- Fills the gap between foot and shin on a show robot's rigid leg; this is the rear half.
- Sizes from the leg post's axis, heights from the floor.
- The foot cover has an opening 92 wide that reaches 55 behind the axis. Its rim at the back is about 178 high. The ankle should seem to grow out of it.
- The shin cover comes down outside to about 317 at the sides and 332 behind. Inside it there is room for 96 wide and 52 behind.
- Held only by the post, a 48.3 mm steel tube, plain but for an 88 x 56 mm plate that is welded on its top before it stands.
- The front half meets it at the axis, with pilots for 4.2 mm tapping screws 32 mm each side, height 275.
- It is fitted after the foot cover, with the post already standing.
- 20 a year; indoor, no load.

Both ends of this cover disappear into neighbours, so its width is nearly settled: 88 mm leaves 2 mm each side in the foot's opening. It starts at 170, about 8 mm below the foot's rim, and ends at 375, well inside the shin. Neither end needs a finished edge, and both are left open.

A half can be pushed against the post and then lowered into the opening, which a closed sleeve could not do once the post stands. One collar at 275, 30 mm high, grips the tube. It lies below the shin cover's edge, so that cover does not hide the two screws.

The seam's 0.4 mm set-back on this half leaves the screws something to pull on. The skin is 2.5 mm, carried from the collar by a 3 mm rib.

Printed in PA12 powder and painted, it needs no tool and no supports inside the collar.

The model, in build123d:

```python
"""Ankle rear. x points forward, and x = 0 lies 15 mm behind the post's axis; z = 0 is the floor."""

import math
from functools import cache
from build123d import *

BOTH = (1, -1)
FORMING = {2.2: (1.7, 2.6, 5), 2.9: (2.3, 3.3, 6.2), 4.2: (3.3, 4.7, 9)}  # thread-forming screw: pilot, clearance, room for its head
WALL, SEAM, CLAM_SEAT = 2.5, 0.8, 4.5  # printed armour; the gap between halves that clamp on a post; from their seam to the screws' heads
LEG_X = 15
POST_D = 48.3
POST_TOP = 1020
ANKLE = [(170, (60, 20), (38, 44), (-12, 44), (-38, 24)), (250, (60, 20), (38, 43), (-10, 43), (-35, 24)), (375, (60, 17), (37, 44), (-8, 44), (-33, 23))]
LEG_BLEND, SADDLE_Y = (0.16, 0.3, 0.4, 0.4), 32
SADDLES = {"Ankle": [275], "Shin": [440], "Knee": [612], "Thigh": [790, 920]}
X, Y, Z = Vector(1, 0, 0), Vector(0, 1, 0), Vector(0, 0, 1)
ABOVE = (Align.CENTER, Align.CENTER, Align.MIN)
CUT = Mode.SUBTRACT


def at(point, way=Z, across=None):
    """A place whose z points along way."""
    way = Vector(way)
    return Plane(point, x_dir=across or (X if abs(way.normalized().X) < 0.9 else Y), z_dir=way).location


def boss(points, way, d, length, mode=Mode.ADD):
    with Locations(*(at(p, way) for p in points)):
        Cylinder(d / 2, length, align=ABOVE, mode=mode)


def bore(points, way, d, depth):
    boss(points, way, d, depth, CUT)


def block(xs, ys, zs, mode=Mode.ADD):
    with Locations(tuple(sum(v) / 2 for v in (xs, ys, zs))):
        Box(*(abs(b - a) for a, b in (xs, ys, zs)), mode=mode)


def blended(corners, blend, z=0):
    """A closed section through corners. blend: the share of each side that a corner takes up; None for one smooth curve."""
    points = [Vector(x, y, z) for x, y in corners]
    if blend is None:
        return Wire([Edge.make_spline(points, periodic=True, parameters=list(range(len(points) + 1)))])
    shares = blend if isinstance(blend, list) else [blend] * len(points)
    arcs = [(p + (points[k - 1] - p) * s, p, p + (points[(k + 1) % len(points)] - p) * s) for k, (p, s) in enumerate(zip(points, shares))]
    return Wire([e for a, b in zip(arcs, [*arcs[1:], arcs[0]]) for e in (Edge.make_bezier(*a), Edge.make_line(a[2], b[0]))])


def even(rows, count):
    """Rows of numbers at even steps, on curves that pass through the given ones and never overshoot."""
    steps = [math.hypot(b[0] - a[0], max(abs(v - u) for u, v in zip(a[1:], b[1:]))) for a, b in zip(rows, rows[1:])]
    rates = [[(v - u) / h for u, v in zip(a, b)] for a, b, h in zip(rows, rows[1:], steps)]
    slopes = [rates[0], *([2 * p * q / (p + q) if p * q > 0 else 0 for p, q in zip(a, b)] for a, b in zip(rates, rates[1:])), rates[-1]]
    out = []
    for i in range(count):
        s, k = i * sum(steps) / (count - 1), 0
        while k < len(steps) - 1 and s > steps[k]:
            s, k = s - steps[k], k + 1
        t, h = s / steps[k], steps[k]
        out.append([(1 + 2 * t) * (1 - t) ** 2 * a + t * (1 - t) ** 2 * h * p + t * t * (3 - 2 * t) * b + t * t * (t - 1) * h * q for a, b, p, q in zip(rows[k], rows[k + 1], slopes[k], slopes[k + 1])])
    return out


def inset(corners, by):
    """An anticlockwise outline with every side moved inward."""
    points, out = [Vector(p) for p in corners], []
    for k, p in enumerate(points):
        a, b = (Z.cross(d.normalized()) for d in (p - points[k - 1], points[(k + 1) % len(points)] - p))
        q = p + (a + b) * (by / (1 + a.dot(b)))
        out.append((q.X, q.Y))
    return out


def hull(rows, blend, wall=0, ruled=False, ends=(-1, 1), plane=Plane.XY):
    """A body lofted through rows, the same on both sides of y = 0. With wall: the room inside it, whose ends are moved by ends."""
    flat = [[z, *(v for corner in corners for v in corner)] for z, *corners in rows]
    flat, wires = flat if ruled else even(flat, 7), []
    for k, (z, *values) in enumerate(flat):
        half = list(zip(values[::2], values[1::2]))
        corners = half + [(x, -y) for x, y in reversed(half)]
        z += bool(wall) * (ends[0] if k == 0 else ends[1] if k == len(flat) - 1 else 0)
        wires.append(plane * blended(inset(corners, wall) if wall else corners, [*blend, *reversed(blend)], z))
    return Solid.make_loft(wires, ruled)


def clamshell_bosses(x, spots, screw, ahead=150):
    """Cut from a shell's room: the bosses that join its halves."""
    bore([(x + ahead, y, z) for y, z in spots], -X, FORMING[screw][2] + 3.2, 300)


def clamshell_holes(x, spots, screw):
    pilot, clear, head = FORMING[screw]
    bore([(x, y, z) for y, z in spots], X, pilot, 6 * screw - 8)
    bore([(x, y, z) for y, z in spots], -X, clear, CLAM_SEAT + 1)
    bore([(x - CLAM_SEAT, y, z) for y, z in spots], -X, head, 200)


def saddle_spots(name):
    return [(s * SADDLE_Y, z) for z in SADDLES[name] for s in BOTH]


def leg_shell(name, rows):
    with BuildPart() as room:
        add(hull(rows, LEG_BLEND, WALL))
        for z in SADDLES[name]:
            block((-100, 120), (-100, 100), (z - 1.5, z + 1.5), CUT)
            bore([(LEG_X, 0, z - 15)], Z, POST_D + 7, 30)
        clamshell_bosses(LEG_X, saddle_spots(name), 4.2, 19)
    with BuildPart() as part:
        add(hull(rows, LEG_BLEND))
        add(room.part, mode=CUT)
        bore([(LEG_X, 0, 0)], Z, POST_D, POST_TOP)
        clamshell_holes(LEG_X, saddle_spots(name), 4.2)
    return part.part


@cache
def ankle():
    return leg_shell("Ankle", ANKLE)


whole = ankle()
x = LEG_X
side = -1
gap = SEAM

with BuildPart() as part:
    add(whole)
    split(bisect_by=Plane.YZ.offset(x + side * gap / 2), keep=Keep.TOP if side > 0 else Keep.BOTTOM)

result = part.part
```
